Insulate the rear wall of the degreaser's cold zone. Inside it runs a coil at -25 °C, fed by a unit of only 0.4 kW, and outside is workshop air at 25 °C and 50% humidity. The wall should not drip.

Measure from the middle of the wall's top edge.

- The wall is flat steel, 884 mm wide. A trough's edge stands out of it, 348 mm down at its highest.
- Coil tubes of 16 mm come out 420 mm to each side. Other pieces insulate the wall from 410 mm outward.
- Two vent tubes of 8 mm come out 20 mm to the right, as seen from the front, at 175 and 205 mm down. They run straight back for 60 mm.
- Near the bottom, two hand knobs of a vessel come within 21 mm of the wall.

All tubes are in place before this part goes on. Traces of solvent vapour may reach it. Quantity: 20 a year.

Closed-cell foam keeps the room's moisture from reaching the cold steel, which an open foam would not. The sheet is laser cut without a tool, which suits 20 a year, and glued to the wall.

It is 19 mm thick, just inside the 21 mm at the knobs. With 0.036 W/mK for the foam and 8 W/m²K for the air, its face stays 50 x 0.125 / (0.528 + 0.125) = 10 K under the room. That is 15 °C, a little over the dew point of 14 °C. At 10 mm thickness the face would be at 9 °C and drip.

The sheet is 820 mm wide and ends 2 mm short of the coil tubes. It stands on the trough's edge, which falls to the left, so it is 348 mm high at its right end and 355 mm at its left. Cut off straight at 340 mm, it would leave a band of 8 to 15 mm of cold steel bare, and that would drip.

The vent tubes lie over each other, so one slit serves both. It runs from the lower edge to the upper tube, with a close hole of 8 mm for each, so that the soft sheet can be opened and put on over tubes that are already fixed. A slot 11 mm wide would go on more easily, but if it ended 4 mm above the upper tube it would leave 11 x 184 mm of steel bare.

Once the sheet is on, the slit is glued shut. The seams round the tubes and along the trough's edge are closed with elastic sealant, so that the room's moisture does not get behind the foam.

CAD program (CadQuery, mm):

```python
"""Back lagging. It lies between the tails of the coils, stands on the trough's edge, and is slit for the vents.

The origin lies 1130 mm below the middle of the wall's top edge. As seen from the front, x points right and y up; the face on z = 19 is glued to the wall.
"""

import cadquery as cq

TANK_T = 2
TANK_L = 800
END_X = TANK_L / 2 + TANK_T
TROUGH_W = 40
FREEBOARD_Z = 770
TROUGH_EDGE_Z = (775, 782)  # under the sheet's left and right ends
DECK_Z = 1130
UPPER_X = END_X + TROUGH_W
COLD_LAG = 19
SLIT_W = 0.3  # what the laser takes away; the slit is glued shut on the wall
COIL_D = 16
COIL_OFF = 20
COIL_X = UPPER_X - TANK_T - COIL_OFF
BACK_LAG_X = COIL_X - COIL_D / 2 - 2
LIQUID_D = 8
SEPARATOR_X = -120
RECEIVER_X = 160
VENT_X = (SEPARATOR_X + RECEIVER_X) / 2
VENT_Z = (925, 955)

slit = (
    cq.Workplane("XY", origin=(VENT_X, FREEBOARD_Z, 0))
    .rect(SLIT_W, 2 * (VENT_Z[1] - FREEBOARD_Z))
    .extrude(COLD_LAG)
)

vent_holes = (
    cq.Workplane("XY")
    .pushPoints([(VENT_X, z) for z in VENT_Z])
    .circle(LIQUID_D / 2)
    .extrude(COLD_LAG)
)

sheet = (
    cq.Workplane("XY")
    .polyline([(-BACK_LAG_X, TROUGH_EDGE_Z[0]), (BACK_LAG_X, TROUGH_EDGE_Z[1]), (BACK_LAG_X, DECK_Z), (-BACK_LAG_X, DECK_Z)])
    .close()
    .extrude(COLD_LAG)
    .cut(vent_holes)
    .cut(slit)
)

result = sheet
```
